- A hip bracket on a walking exoskeleton has an open underside, where a cable bends out of a hollow shaft. This part closes it against fingers and dirt.
- Datum: centre of the bracket's flat round underside, 118 mm across.
- To be covered: a 44 mm central opening, and eight screw recesses of 11.5 mm on a 62 mm circle.
- Available threads: three M3, 8 mm deep, 50 mm from the centre at 0°, 120° and 240°.
- Load: a hand's push or the cable's light pressure. It carries no structural load.
- It is removed to reach the bracket's screws, and wiped with disinfectant.
- Quantity: 100 a year.

Only light pushes load this lid, so a flat disc of 1 mm aluminium 5052-H32 is enough. It is cut by laser in one pass, needs no bending, and is anodised for wiping.

The recesses reach 37 mm from the centre and the screws sit at 50 mm. A diameter of 114 mm leaves 5.3 mm of metal outside each 3.4 mm screw hole. It also keeps the lid's edge 2 mm inside the bracket's, where it is less likely to catch.

M3 × 8 button screws put 7 mm into the 8 mm threads. The lid weighs about 27 g.

CAD program (CadQuery, mm):

```python
"""Bracket lid. Closes the cable's bend and the bolt circle."""

import cadquery as cq

CLEARANCE = {3: 3.4, 4: 4.5, 5: 5.5, 6: 6.6, 8: 9, 10: 11}
BARREL_R = 118 / 2
LID_SCREW_R, LID_THICK = 50, 1

result = (
    cq.Workplane("XY")
    .circle(BARREL_R - 2)
    .extrude(-LID_THICK)
    .faces(">Z")
    .workplane(origin=(0, 0, 0))
    .polarArray(LID_SCREW_R, 0, 360, 3)
    .hole(CLEARANCE[3])
)
```
